This part closes the front of a small radio box on an outdoor drone.

- The box's flat front is 26 mm wide and 40 mm high. Its pocket, 20 × 24 mm, is centred there and 9 mm deep.
- A potted radio module lies at the pocket's bottom and takes up 5.5 mm of the depth with its socket.
- Pilot holes for 2.2 × 6.5 mm tapping screws are 16 mm above and below the centre, 7 mm deep.
- Propeller blades sweep past 19 mm in front of the box.
- It must let 920 MHz through, keep rain and fingers off the module's plug, and come off with a screwdriver.
- No load but handling; 10 a year.

Radio waves must pass, so this is plastic: PA12, printed in powder like other small runs that don't repay a mould.

A flat plate is enough. The module and its socket leave 3.5 mm free in the pocket, so the lid needs no hollow. It covers the whole 26 × 40 mm front, which gives it 3 mm of bearing at the pocket's sides and 8 mm above and below, where the screws are.

At 2 mm thick it leaves 4.5 mm of each 6.5 mm screw in the box, within the 7 mm pilot holes. The two holes are 2.5 mm, so the screws pass freely and draw the lid down. The outer edge has a 0.8 mm chamfer.

There is no gasket. The lid sheds rain, but a little can seep in round its edge. The potting keeps that out of the module, not out of the plug on its socket, so the lid alone doesn't keep the plug dry. Before the lid goes on, the mated plug must be covered with a dab of neutral-cure silicone, which has 3.5 mm of room above the socket and peels off again.

The part in OpenSCAD (millimetres):

```openscad
// Radio lid. The box's front is the plane y = -19, and the lid lies on it toward -y; z points up, and the origin is 19 mm behind the front's centre.

$fn = 96;

RADIO_W = 26;
RADIO_H = 40;
RADIO_Y = [11, -19];
RADIO_LID_T = 2;
RADIO_SCREWS = [-16, 16];
LID_CHAMFER = 0.8;
SCREW_D = 2.5;
eps = 0.01;

// A box between two limits on each axis, to be added or taken away.
module block(xs, ys, zs) {
    translate([min(xs), min(ys), min(zs)])
        cube([abs(xs[1] - xs[0]), abs(ys[1] - ys[0]), abs(zs[1] - zs[0])]);
}

// A cylinder from a point toward -y, to be added or taken away.
module peg(start, d, length) {
    translate(start)
        rotate([90, 0, 0])
            cylinder(d = d, h = length);
}

// The lid's plate, with its outer edges chamfered.
module plate() {
    w = RADIO_W / 2;
    h = RADIO_H / 2;
    c = LID_CHAMFER;
    front = RADIO_Y[1] - RADIO_LID_T;
    hull() {
        block([-w, w], [front + c, RADIO_Y[1]], [-h, h]);
        block([-w + c, w - c], [front, RADIO_Y[1]], [-h + c, h - c]);
    }
}

difference() {
    plate();
    for (z = RADIO_SCREWS)
        peg([0, RADIO_Y[1] + eps, z], SCREW_D, RADIO_LID_T + 2 * eps);
}
```
